Four quadcopter arms meet between two clamp plates. Design the piece that fills the room between their roots and keeps a knocked arm from swinging.

From the frame's centre:

- The arms' outer M3 screws are at (±15.25, ±15.25), with 0.1 mm of play all round. A second screw sits 7.4 mm further in on each diagonal.
- Each root is a wedge on its diagonal. Its flanks, drawn on, are 13.5 mm apart at the outer screw. It narrows by 15.5° a side, and ends 15 mm inward with 1.2 mm corner radii.
- The arms are 6 mm carbon laminate, and the plates must grip all four firmly.
- Both plates have a 7 mm centre hole, to be kept open, and edges at y = ±15.25 beside the centre.
- A 2 mm upright rib reaches in from the rear to x = -11.5, at y = 0.

A sideways blow at a motor, 138.5 mm out, arrives at the root's tip about 11 times larger. We build 5,000 frames a year.

If this piece were thicker than the arms, it would hold the clamp open. It is therefore routed from the same 6 mm carbon sheet as the four arms it goes with.

The outline is a 30.5 mm square, flush with the plates' side edges. Four wedge pockets turn it into a cross. Each flank has 0.05 mm of play, half that of the screws, so a slipping root meets the pocket early. The swing is then at most (0.1 + 0.05) / 13, or 0.7°; on the two screws alone it would be 0.2 / 7.4, or 1.5°.

The pocket's floor stays 0.2 mm off the root's tip, so only the flanks locate. Its 0.9 mm corners suit the cutter and clear the root's 1.2 mm radii. Between floor and centre hole, 2.9 mm of laminate remains.

A 2.1 mm slit takes the rib. All four sides have one, so the piece can go in any way round.

CAD program (build123d, mm):

```python
"""Arm spacer. A cross whose four wedge pockets set the arms' headings, and bear on a root's tip when its arm is knocked."""

import math
from build123d import *

PLATE_T = 2.0
ARM_T = 6.0
MAIN_STACK = 30.5
OUTER = MAIN_STACK / 2
CENTRE_HOLE = 7.0
ROOT_R = 6.5
ROOT_TAPER = 15.5  # a side
ROOT_L = 15.0
SHEET_PLAY = 0.1  # across, for sheet that is within 0.08 of its thickness
TAB_SLOT_W = PLATE_T + SHEET_PLAY
SPACER_PLAY = 0.05  # a flank: half the screws' play, so that a root that slips meets the pocket first
POCKET_GAP, POCKET_R = 0.2, 0.9  # the root's tip stays off the pocket's floor
SPACER_R, SLIT_R = 0.8, 0.5
SLIT_END = 10.0  # from the centre


def rounded(corners):
    """A face from corners (x, y, radius)."""
    with BuildSketch() as shape:
        with BuildLine():
            FilletPolyline([c[:2] for c in corners], radius=[c[2] for c in corners], close=True)
        make_face()
    return shape.sketch


def root_half(inward, play=0.0):
    """Half the width of an arm's wedge, that far inward of the outer screw."""
    taper = math.radians(ROOT_TAPER)
    return (ROOT_R + play) / math.cos(taper) - inward * math.tan(taper)


depth = ROOT_L + POCKET_GAP
floor, mouth = root_half(depth, SPACER_PLAY), root_half(0, SPACER_PLAY)
pocket = rounded([(-depth, floor, POCKET_R), (-depth, -floor, POCKET_R), (0, -mouth, POCKET_R), (0, mouth, POCKET_R)])
with BuildPart() as spacer:
    with BuildSketch() as plan:
        Rectangle(MAIN_STACK, MAIN_STACK)
        with PolarLocations(OUTER * math.sqrt(2), 4, start_angle=45):
            add(pocket, mode=Mode.SUBTRACT)
        fillet([v for v in plan.vertices() if Vector(v).length > OUTER], SPACER_R)
        with PolarLocations(OUTER, 4):
            SlotOverall(2 * (OUTER - SLIT_END), TAB_SLOT_W, mode=Mode.SUBTRACT)
        fillet([v for v in plan.vertices() if Vector(v).length > OUTER and min(abs(v.X), abs(v.Y)) < TAB_SLOT_W], SLIT_R)
    extrude(amount=ARM_T)
    Hole(CENTRE_HOLE / 2)

result = spacer.part
```
